Needed: 800 propellers a year, for the two rotors of a training quadcopter that turn anticlockwise seen from above.

It should give 9 N at full throttle from a motor with 0.098 N m, and about 2.3 N in hover. Top speed is near 27,000 rpm. Diameter 127 mm, pitch about 76.

Datum: the motor's seat, a flat 19 mm across. From its centre rises a ground pilot, 1.99 mm thick and 3.5 mm high. Two M3 threads, 4.5 mm deep, are 8 mm apart across it. Around the rotor, guard struts come to within 68 mm of the axis at tip height, and a guard ring begins 8.5 mm above the seat.

Beginners clip walls and grass, so the blades should bend before they shatter, and be easy to see. Pupils swap propellers at the field.

Tough, easily seen blades suggest orange polycarbonate, injection moulded. There are three of them on a hub 18 mm across and 8 mm high.

The load on the roots governs. A blade of about 1.35 g with its centre near 29 mm, at 2,827 rad/s, pulls 0.00135 x 0.029 x 2,827² = 313 N. Over some 26 mm² of root that is 12 MPa. Thrust bends the root too: 3 N a blade, some 37 mm out, is 111 N mm, and on a section modulus near 9 mm³ that adds 12 MPa. Together they make 24, against a yield of 60. A sharp corner would multiply it, so a 2 mm blend runs all round each root. Thickness falls from about 2.8 mm at the hub to 1.1 at the tip.

The nose of the section is round. The tail is kept thick for the mould: at the tip it still has 0.8 mm at 95% of the chord, then drops to 0.3. That costs some drag.

A 2.0 mm centre hole fits the pilot with 0.01 mm of play and keeps the balance. Moulding alone does not hold that, so the hole is moulded undersize and reamed. The two screw holes have play. Four blind pockets thin the hub.

The hub's top carries "CCW" in raised letters, 2.5 mm high and 0.3 mm proud, beside the screw heads. The other two rotors take its mirror image, on the same seat and in the same orange, and without a mark a pupil who mixes them up gets a rotor that pushes down and tips the aircraft over at take-off. The letters stand on both sides of the hub: a single set, some 3.35 mg at 5 mm from the axis, would pull it off balance with 0.13 N at top speed.

The arms need letters too, since nothing there shows which way a motor turns. The arm plate's designer is asked to engrave "CCW" across the two arms under these rotors, 2.5 mm high, 0.2 mm deep and 58 mm from the motor's axis, and "CW" across the other two. The designer of the mirror image is asked for "CW" on its hub, in the same size as here.

CAD program (FreeCAD, mm):

```python
"""Propeller CCW."""

import math
import FreeCAD as App
import Part
from FreeCAD import Vector

DRAFT = 1
PIN_DRAFT = 0.6
M3_CLEAR = 3.4
PILOT_D = 2
HUB_D, HUB_H, HUB_SCREWS, BLADES = 18, 8, 8, 3
HUB_POCKET_D, HUB_POCKET_R, HUB_POCKET_H = 3.4, 5.2, 6
BLADE = [(6, 4.5, 6.4, -4.5, 1.8, 3), (13, 6.5, 6.9, -6.8, 1.1, 2.6), (22, 8.2, 7.2, -8, 1, 2.1), (33, 8.6, 7.2, -7, 1.7, 1.7),
         (44, 7.5, 6.9, -5, 3.5, 1.5), (54, 5.2, 6.4, -3.6, 4.5, 1.3), (60, 3, 6, -3.1, 5, 1.2), (63.4, 0.2, 5.6, -2.6, 5.2, 1.1)]
AEROFOIL = [(0, 0), (0.04, 0.58), (0.13, 0.88), (0.3, 1), (0.6, 0.92), (0.82, 0.78), (0.95, 0.62), (1, 0)]
BLADE_EDGE, CAMBER = 0.3, 0.04  # the tail stays thick for the mould until shortly before its edge: at 95% of the chord it has 1 at mid-blade and 0.8 at the tip
BLADE_BLEND = 2  # radius between blade and hub, all round the root
MARK_Y, MARK_H = 5, 0.3  # raised letters on the hub's top, 2.5 high, clear of the screw heads
LETTER_W = [(-1.85, 1.25), (-1.05, -1.25), (-0.55, -1.25), (0, 0.47), (0.55, -1.25), (1.05, -1.25), (1.85, 1.25),
            (1.35, 1.25), (0.8, -0.47), (0.25, 1.25), (-0.25, 1.25), (-0.8, -0.47), (-1.35, 1.25)]


def polar(r, degrees):
    return r * math.cos(math.radians(degrees)), r * math.sin(math.radians(degrees))


def inset(points, d):
    """The corners of an anticlockwise polygon with every side moved inwards by d."""
    corners = []
    for i, p in enumerate(points):
        before = p - points[i - 1]
        after = points[(i + 1) % len(points)] - p
        n1 = Vector(-before.y, before.x, 0).normalize()
        n2 = Vector(-after.y, after.x, 0).normalize()
        corners.append(p + (n1 + n2) * (d / (1 + n1.dot(n2))))
    return corners


def discs(centres, d, height, angle=DRAFT):
    """Round pins drawn up from the hub's underside, with draft."""
    top = d / 2 - height * math.tan(math.radians(angle))
    return [Part.makeCone(d / 2, top, height, Vector(x, y, 0)) for x, y in centres]


HUB_HOLES = [(-HUB_SCREWS / 2, 0), (HUB_SCREWS / 2, 0)]


def camber_line(row, hand):
    """Leading edge, middle and trailing edge of a blade's section."""
    r, y0, z0, y1, z1, _ = row
    return Vector(r, hand * y0, z0), Vector(r, hand * (y0 + y1) / 2, (z0 + z1) / 2 + CAMBER * (y0 - y1)), Vector(r, hand * y1, z1)


def spline(points):
    curve = Part.BSplineCurve()
    curve.interpolate(Points=points, Parameters=[float(i) for i in range(len(points))])
    return curve.toShape()


def blade_section(row, hand):
    lead, middle, trail = camber_line(row, hand)
    bow = middle - (lead + trail) * 0.5
    upper, lower = ([lead + (trail - lead) * t + bow * (4 * t * (1 - t)) + Vector(0, 0, side * (BLADE_EDGE + share * (row[5] - BLADE_EDGE)) / 2) for t, share in AEROFOIL] for side in (1, -1))
    return Part.Wire([spline(upper), Part.LineSegment(upper[-1], lower[-1]).toShape(),
                      spline(lower[::-1]), Part.LineSegment(lower[0], upper[0]).toShape()])


HUB_POCKETS = [polar(HUB_POCKET_R, a) for a in (62, 118, 242, 298)]


def hand_mark(hand):
    """CCW for a rotor that turns anticlockwise from above, CW for its mirror image."""
    d = MARK_H * math.tan(math.radians(DRAFT))
    top = HUB_H + MARK_H
    letters = []
    for x in ((-3.4, -0.6) if hand > 0 else (-0.6,)):
        centre = Vector(x, MARK_Y, HUB_H)
        ring = Part.makeCone(1.25, 1.25 - d, MARK_H, centre)
        inside = Part.makeCone(0.75, 0.75 + d, MARK_H, centre)
        gap = Part.Face(Part.makePolygon([
            Vector(x, MARK_Y - 0.6, HUB_H), Vector(x, MARK_Y + 0.6, HUB_H),
            Vector(x, MARK_Y + 0.6 + d, top), Vector(x, MARK_Y - 0.6 - d, top),
            Vector(x, MARK_Y - 0.6, HUB_H)])).extrude(Vector(1.3, 0, 0))
        letters.append(ring.cut(inside).cut(gap))
    foot = [Vector(2.8 + x, MARK_Y + y, HUB_H) for x, y in LETTER_W]
    head = [p + Vector(0, 0, MARK_H) for p in inset(foot, d)]
    letters.append(Part.makeLoft([Part.makePolygon(foot + foot[:1]), Part.makePolygon(head + head[:1])], True, True))
    return letters


def propeller(hand, bore=PILOT_D):
    blade = Part.makeLoft([blade_section(row, hand) for row in BLADE], True, False, False, 8)
    slope = math.tan(math.radians(PIN_DRAFT))
    hub = Part.makeCone(HUB_D / 2 + BLADE_BLEND * slope, HUB_D / 2 - (HUB_H + BLADE_BLEND) * slope,
                        HUB_H + 2 * BLADE_BLEND, Vector(0, 0, -BLADE_BLEND))
    prop = hub.multiFuse([blade.rotated(Vector(0, 0, 0), Vector(0, 0, 1), i * 360 / BLADES) for i in range(BLADES)])
    # The blends round the blades' roots run out at the hub's two faces
    roots = [e for f in prop.Faces if isinstance(f.Surface, Part.Cone)
             for e in f.Edges if isinstance(e.Curve, Part.BSplineCurve)]
    prop = prop.makeFillet(BLADE_BLEND, roots)
    prop = prop.common(Part.makeBox(160, 160, HUB_H, Vector(-80, -80, 0)))
    prop = prop.makeFillet(0.5, [e for e in prop.Edges if abs(e.CenterOfMass.z - HUB_H) < 0.01])
    prop = prop.cut(Part.makeCylinder(bore / 2, HUB_H + 2, Vector(0, 0, -1)))
    prop = prop.cut(discs(HUB_HOLES, M3_CLEAR, HUB_H, PIN_DRAFT))
    prop = prop.cut(discs(HUB_POCKETS, HUB_POCKET_D, HUB_POCKET_H))
    # The mark stands on both sides of the hub, for balance
    marks = [letter.rotated(Vector(0, 0, 0), Vector(0, 0, 1), turn) for turn in (0, 180) for letter in hand_mark(hand)]
    return prop.multiFuse(marks).removeSplitter()


result = propeller(1)
Part.show(result)
```
